In a plasma torch lift, a slider moves inside a closed box, and this part carries the torch clamp out through the bottom. Quantity: 60 a year.

The datum is the slider's front face and the box's bottom, with the slider fully up. The slider has M4 threads 13 mm either side of centre, at heights of 144.5 and 173 mm. The clamp has M4 threads at the same spacing, 13 mm below the box, and is screwed on from behind. A 4 mm pin must be held firmly on the centreline at 150 mm, pointing back into the slider. It keeps the lift nut from turning.

In front of the slider there are 12 mm to the cover. The bottom opening is 46 mm wide, and the box's top is at 180.5 mm. The stroke is 130 mm down.

The torch weighs 3 kg, with its axis 41 mm in front of the slider. If sensing fails, the lift can press it onto the pipe with 300 N. Sparks reach the lower end.

Flat bar fits the narrow space. S235 of 38.1 x 9.5 mm leaves 2.5 mm to the cover and about 4 mm on each side of the opening. It is 210.5 mm long, from 31 mm below the box to 1 mm under its top.

The worst bending comes from 300 N at 36 mm from the bar's middle, about 10.9 N m. The weakest place is the lower pair of countersunk holes, where the section modulus falls to about 390 mm³. That gives 28 MPa.

Countersunk M4 screws hold the bar to the slider, since raised heads would rub on the cover. The clamp's two holes are plain, as its screws enter from behind.

The pin's hole is reamed to 3.98 mm for a press fit. The bar is drilled in a jig and zinc plated.

CAD program (build123d, mm):

```python
"""Ram."""

from build123d import *

X, Y, Z = Vector(1, 0, 0), Vector(0, 1, 0), Vector(0, 0, 1)
SIDES = (1, -1)
BAR10 = 9.525
CLEAR = {3: 3.4, 4: 4.5, 5: 5.5, 6: 6.6, 8: 9, 10: 11, 12: 13.5}
LIFT_H = 190
LIFT_STROKE = 130
LIFT_END = 9.5
LIFT_RAIL_Z = LIFT_END + 0.5
SLIDER_Z = LIFT_RAIL_Z + LIFT_STROKE
RAM_W, RAM_SCREW_X, RAM_SCREW_ZS, RAM_SPAN = 38.1, 13, (4.5, 33), (-31, LIFT_H - LIFT_END - 1)
CLAMP_Z = -24
CLAMP_H = 22
FLOAT_PIN_FIT = 3.98
FLOAT_PIN_Z = 10


def at(point, way=Z, x=None):
    """A place whose z axis points along way."""
    return Location(Plane(point, x_dir=x or (Y if abs(way.X) > 0.5 else X), z_dir=way))


def block(xs, ys, zs, mode=Mode.ADD):
    """A box between limits; a single number is a width about zero."""
    spans = [sorted(v) if isinstance(v, tuple) else (-v / 2, v / 2) for v in (xs, ys, zs)]
    with Locations(tuple(low for low, _ in spans)):
        Box(*(high - low for low, high in spans), align=Align.MIN, mode=mode)


def bosses(d, points, way, length, mode=Mode.ADD):
    with Locations(*[at(p, way) for p in points]):
        Cylinder(d / 2, length, align=(Align.CENTER, Align.CENTER, Align.MIN), mode=mode)


def holes(d, points, way, depth):
    bosses(d, points, way, depth, Mode.SUBTRACT)


def cones(d, points, way, depth):
    with Locations(*[at(p, way) for p in points]):
        Cone(d / 2, 0, depth, align=(Align.CENTER, Align.CENTER, Align.MIN), mode=Mode.SUBTRACT)


def countersunk(size, points, way, depth):
    """Clearance holes for ISO 10642 heads."""
    holes(CLEAR[size], points, way, depth)
    cones(2.24 * size, points, way, 1.12 * size)


with BuildPart() as ram:
    block(RAM_W, (-BAR10, 0), RAM_SPAN)
    countersunk(4, [(s * RAM_SCREW_X, -BAR10, SLIDER_Z + z) for s in SIDES for z in RAM_SCREW_ZS], Y, BAR10)
    holes(FLOAT_PIN_FIT, [(0, 0, SLIDER_Z + FLOAT_PIN_Z)], -Y, BAR10)
    holes(CLEAR[4], [(s * RAM_SCREW_X, 0, CLAMP_Z + CLAMP_H / 2) for s in SIDES], -Y, BAR10)

result = ram.part
```
